A 2 mm rope comes up from a winch and must turn level towards a robot's base; this part holds the pulley that turns it. Datum: a point on the underside of the deck, z up, y towards the base.

- The pulley is 20 mm across at the rope's centre and 3 mm wide, on a 6 mm pin 10.8 mm long.
- The rope rises at y -10 and leaves along +y, 5.8 mm under the deck.
- Its 4 mm sheath ends here from below, in a brass sleeve 6 mm across and 5 mm long.
- Rope pull is 182 N, so the pulley loads its pin with 257 N and the sheath thrusts with 182 N.
- A slack rope must not jump off.
- Two 3.5 mm tapping screws come down through the deck at x ±11, y -7.
- A plate stands at y 13, with a notch 12 mm wide that lets the rope through.
- Each machine takes two, which makes 100 a year.

A slack rope leaves its pulley if it finds a gap wider than itself. So the pulley runs in a close pocket whose wall stands 1.4 mm over the rim, less than the rope's 2 mm. Such a pocket is awkward to mill but free when sintered, hence PA12.

The pocket is 3.4 mm wide and open towards the base. The pulley slides in from there, and the rope leaves the same way. The pin is pressed in from one side into a reamed seat of 5.9 mm. The shorter of its two bearing lengths is 3.1 mm, so half of 257 N gives 7 MPa.

The upper body is 32 mm wide to take both screws. Below it narrows to 12 mm and reaches 32 mm under the deck, where the brass sleeve seats and spreads the sheath's thrust. The edge towards the base stays at y 8, clear of the plate.

CAD program (OpenSCAD, mm):

```openscad
// Pulley block.

$fn = 96;

TOP = 700;  // top plate above the floor
SHOULDER_H = 72;
ROPE = 2;
ROPE_HOLE = 2.6;
SEAT_DEPTH = 4;
FERRULE_D = 6;
FERRULE_FLOOR = 1;  // the sheath thrusts with 182 N, so it ends in metal
PULLEY_D = 10 * ROPE;
PULLEY_W = 3;
PULLEY_R = PULLEY_D / 2;
PULLEY_FLOAT = 0.2;
KEEPER_R = PULLEY_R + ROPE / 2 + 0.4;  // the wall round a pulley leaves less than a rope's thickness over its rim, so a slack rope stays on
BLOCK_SEAT_FROM = -6;
PULLEY_SEAT = 5.9;
FLANGE_Z = -122;
TURN_GROOVES = [-131.6, -136];
DECK_T = 6;
DECK_Z = TOP + SHOULDER_H + FLANGE_Z - DECK_T;
BLOCK_H = 32;
BLOCK_SCREW = 11;
BLOCK_SCREW_Y = -7;
BLOCK_L = 26;
BLOCK_Y = -5;
PILOT = 2.8;
SIDES = [-1, 1];  // left, right
eps = 0.01;

BLOCK_FERRULE = [0, -PULLEY_R, SEAT_DEPTH - BLOCK_H];
BLOCK_PULLEY = [0, 0, TOP + SHOULDER_H + (TURN_GROOVES[0] + TURN_GROOVES[1]) / 2 - PULLEY_R - DECK_Z];

// A cylinder from start to end along z.
module rod(d, start, end) {
    translate([0, 0, start])
        cylinder(d = d, h = end - start);
}

// A rounded rectangle from start to end along z.
module slab(w, h, r, start, end) {
    translate([0, 0, start])
        linear_extrude(end - start)
            offset(r = r)
                square([w - 2 * r, h - 2 * r], center = true);
}

// Closes round the rope on a pulley, and runs out along x.
module pulley_pocket(length) {
    translate([length / 2 - KEEPER_R, 0, 0])
        slab(length, 2 * KEEPER_R, KEEPER_R - 0.1, -PULLEY_W / 2 - PULLEY_FLOAT, PULLEY_W / 2 + PULLEY_FLOAT);
}

module ferrule_seat(way_in = SEAT_DEPTH) {
    rod(FERRULE_D + 0.3, -FERRULE_FLOOR, way_in + eps);
}

difference() {
    translate([0, BLOCK_Y, 0]) {
        slab(2 * BLOCK_SCREW + 10, BLOCK_L, 4, -22, 0);
        slab(12, BLOCK_L, 3, -BLOCK_H, 0);
    }
    translate(BLOCK_PULLEY)
        rotate([90, 0, 90]) {
            pulley_pocket(2 * PULLEY_D);
            rod(PULLEY_SEAT, BLOCK_SEAT_FROM, 16 + eps);
        }
    translate([0, -PULLEY_R, 0])
        rod(ROPE_HOLE, -BLOCK_H, -10);
    translate(BLOCK_FERRULE)
        rotate([180, 0, 0])
            ferrule_seat();
    for (s = SIDES)
        translate([s * BLOCK_SCREW, BLOCK_SCREW_Y, 0])
            rod(PILOT, -8, eps);
}
```
